One side wall of a rack for 25 ring frames, each 1.2 mm thick and 122 g with tape and wafer; 600 a year, washed at 50 °C. Datum: x from mid-length (mouth +106, rear −106), z from the base (top 150), depth from the inner face (outer face 12, nothing proud).

- Frames: shelves from z 12.5, pitch 4.8, within 0.05; edges reach depth 7, ±1.
- Bridge: butts the inner face; 2 mm key at x −43 to 65, z 138 to 140, depth 2. M4 screws at x −18 and 40, z 144.
- Rear stop: 7.8 wide, centred x −71, z 12.7 to 131.3, back at depth 8. M3 screws at z 31 and 103.
- Bottom bar: tongue x −32.5 to −7.5, z 0.5 to 3.5, depth 9. M3 screws upward at x −26.5 and −13.5, depth 4.5.
- Stacking: 4 mm dowel 5 proud on top at x 0, depth 7; another enters below, ±0.3 in depth.

Shelves within 0.05 mm call for cutting, so the wall is milled from 6061-T6 plate and anodised for the wash. The grooves run straight through, so a side cutter can saw them. They are 3.8 mm wide, which leaves 1.0 mm ribs, and 8 mm deep, which gives the frame its 1 mm of play and keeps a 4 mm web.

At the mouth the rib tips are bevelled over 8 mm at 30° and the rib ends chamfered, to lead frames in. A keyway 2.1 mm high holds the 2 mm key level. The stop's channel crosses the ribs down to the groove floors. Counterbores sink the screw heads below the outer face.

The bar's pocket is 3.5 mm high with round corners for the cutter, and its threads stop short of the first groove. The dowel hole on top is 0.02 mm under size for a press fit. Below, a countersunk slot 4.2 × 5 mm lets the other dowel float 0.5 mm either way in depth.

The part in FreeCAD (millimetres):

```python
"""Plain plate."""

import math

import FreeCAD as App
import Part
from FreeCAD import Vector

LENGTH = 212
HEIGHT = 150
EDGE = 0.5  # chamfer on the edges that a hand meets
PITCH = {3: 0.5, 4: 0.7}
CLEARANCE = {3: 3.4, 4: 4.5}
PRESS = 0.02  # dowel holes are reamed this much under size
PLATE_T, CORNER_R = 12, 1.5
FRONT = LENGTH / 2
SLOTS, SLOT_PITCH, SLOT_W, SLOT_DEPTH = 25, 4.8, 3.8, 8
FIRST_SHELF = 12.5
SLOTS_TOP = FIRST_SHELF + (SLOTS - 1) * SLOT_PITCH + SLOT_W
LEAD_L, LEAD_ANGLE = 8, 30  # bevel that leads a frame's rim onto the ribs
TAPER_L, TAPER = 0.5, 0.15  # chamfers on the rib ends
PIN_D, PIN_L, PIN_PROUD, PIN_Y = 4, 12, 5, 7  # locating pins; y from the rib tips
SOCKET_D, SOCKET_L, SOCKET_DEPTH, SOCKET_LEAD = 4.2, 5, 6, 1.5  # countersunk slot for the pin of the rack below
BRIDGE_X = 11
BRIDGE_W = 108
BRIDGE_T = 12
FLOOR_T = 2
KEY_L = 2  # the bridge's key, as thick as FLOOR_T, enters the keyway this far and sits level in it
KEYWAY_L, KEYWAY_W, KEYWAY_DEPTH = BRIDGE_W + 1, FLOOR_T + 0.1, KEY_L + 0.4
BRIDGE_Z = HEIGHT - BRIDGE_T
BLOCK_PITCH = 58
BRIDGE_SCREWS = [(BRIDGE_X + s * BLOCK_PITCH / 2, HEIGHT - BRIDGE_T / 2) for s in (-1, 1)]
BRIDGE_BORE_D, BRIDGE_BORE_DEPTH = 8.5, 4.5
STOP_X = 35 - FRONT
STOP_SCREWS = [(STOP_X, 31), (STOP_X, 103)]
STOP_BORE_D, STOP_BORE_DEPTH = 6.5, 2.5
CHANNEL_W = 8
STOP_PLAY = 0.2
STOP_L = SLOTS_TOP - FIRST_SHELF - 2 * STOP_PLAY
STOP_Z = (FIRST_SHELF + SLOTS_TOP) / 2
BAR_X = -20
BAR_W = 25
BAR_Z = 0.5
TONGUE_L, TONGUE_T, TONGUE_R, TONGUE_PLAY = 9, 3, 3, 0.5
BAR_SCREW_PITCH = 13
BAR_THREAD = 6
POCKET_Z = BAR_Z + TONGUE_T


def drill_depth(size, thread):
    return thread + 3 * PITCH[size]


def tapped_hole(size, thread):
    """The room of a blind tapped hole, down from z = 0."""
    down = Vector(0, 0, -1)
    hole = Part.makeCylinder(size / 2, thread, Vector(), down)
    drill = Part.makeCylinder((size - PITCH[size]) / 2, drill_depth(size, thread), Vector(), down)
    return hole.fuse(drill).removeSplitter()


def counterbore(x, z, clearance, bore_d, bore_depth):
    """The room of a screw and its head, in from the outer face."""
    start, inward = Vector(x, -PLATE_T, z), Vector(0, 1, 0)
    hole = Part.makeCylinder(clearance / 2, PLATE_T, start, inward)
    return hole.fuse(Part.makeCylinder(bore_d / 2, bore_depth, start, inward)).removeSplitter()


def prism(points, depth):
    """A polygon extruded along the vector depth."""
    return Part.Face(Part.makePolygon(points + points[:1])).extrude(depth)


def slot(a, b, width, depth):
    """A slot with its round ends centred on a and b, extruded along the vector depth."""
    along = (b - a).normalize() * (width / 2)
    side = along.cross(depth).normalize() * (width / 2)
    edges = [
        Part.LineSegment(a + side, b + side).toShape(),
        Part.Arc(b + side, b + along, b - side).toShape(),
        Part.LineSegment(b - side, a - side).toShape(),
        Part.Arc(a - side, a - along, a + side).toShape(),
    ]
    return Part.Face(Part.Wire(edges)).extrude(depth)


# The rib tips lie at y = 0, the outer face toward -y.
plate = Part.makeBox(LENGTH, PLATE_T, HEIGHT, Vector(-FRONT, -PLATE_T, 0))
plate = plate.makeFillet(CORNER_R, [e for e in plate.Edges if e.BoundBox.YLength > PLATE_T / 2])
screws = [counterbore(x, z, CLEARANCE[4], BRIDGE_BORE_D, BRIDGE_BORE_DEPTH) for x, z in BRIDGE_SCREWS]
screws += [counterbore(x, z, CLEARANCE[3], STOP_BORE_D, STOP_BORE_DEPTH) for x, z in STOP_SCREWS]
plate = plate.cut(screws).removeSplitter()
plate = plate.makeChamfer(EDGE, [e for e in plate.Edges if e.CenterOfMass.y < -PLATE_T + 0.01])

# Grooves, flared at the mouth, and the rear stop's channel across the ribs
groove = prism([
    Vector(-FRONT, 0, 0),
    Vector(FRONT - TAPER_L, 0, 0),
    Vector(FRONT, 0, -TAPER),
    Vector(FRONT, 0, SLOT_W + TAPER),
    Vector(FRONT - TAPER_L, 0, SLOT_W),
    Vector(-FRONT, 0, SLOT_W),
], Vector(0, -SLOT_DEPTH, 0))
grooves = [groove.translated(Vector(0, 0, FIRST_SHELF + i * SLOT_PITCH)) for i in range(SLOTS)]
channel = Part.makeBox(CHANNEL_W, SLOT_DEPTH, STOP_L,
                       Vector(STOP_X - CHANNEL_W / 2, -SLOT_DEPTH, STOP_Z - STOP_L / 2))
plate = plate.cut(grooves).cut(channel).removeSplitter()

# Keyway for the bridge
keyway_z = BRIDGE_Z + KEYWAY_W / 2
keyway = slot(Vector(BRIDGE_X - KEYWAY_L / 2, 0, keyway_z), Vector(BRIDGE_X + KEYWAY_L / 2, 0, keyway_z),
              KEYWAY_W, Vector(0, -KEYWAY_DEPTH, 0))
plate = plate.cut(keyway)

# Lead-in bevel
bevel = prism([
    Vector(FRONT, 0, 0),
    Vector(FRONT - LEAD_L, 0, 0),
    Vector(FRONT, -LEAD_L * math.tan(math.radians(LEAD_ANGLE)), 0),
], Vector(0, 0, HEIGHT))
plate = plate.cut(bevel)

# Pocket and threads for the bottom bar
pocket_w, pocket_l = BAR_W + 2 * TONGUE_PLAY, TONGUE_L + TONGUE_PLAY
pocket = Part.makeBox(pocket_w, 2 * pocket_l, POCKET_Z, Vector(BAR_X - pocket_w / 2, -pocket_l, 0))
pocket = pocket.makeFillet(TONGUE_R + TONGUE_PLAY,
                           [e for e in pocket.Edges if e.BoundBox.ZLength > POCKET_Z / 2])
plate = plate.cut(pocket)
thread = tapped_hole(3, BAR_THREAD).rotated(Vector(), Vector(1, 0, 0), 180)
for s in (-1, 1):
    plate = plate.cut(thread.translated(Vector(BAR_X + s * BAR_SCREW_PITCH / 2, -TONGUE_L / 2, POCKET_Z)))

pin_depth = PIN_L - PIN_PROUD
plate = plate.cut(Part.makeCylinder((PIN_D - PRESS) / 2, pin_depth, Vector(0, -PIN_Y, HEIGHT - pin_depth)))

socket_center = Vector(0, -PIN_Y, 0)
socket_end = Vector(0, (SOCKET_L - SOCKET_D) / 2, 0)
socket = slot(socket_center - socket_end, socket_center + socket_end, SOCKET_D, Vector(0, 0, SOCKET_DEPTH))
plate = plate.cut(socket).removeSplitter()
plate = plate.makeChamfer(SOCKET_LEAD, [e for e in plate.Edges
                                        if (e.CenterOfMass - socket_center).Length < SOCKET_L / 2
                                        and abs(e.CenterOfMass.z) < 0.01])

result = plate
Part.show(result)
```
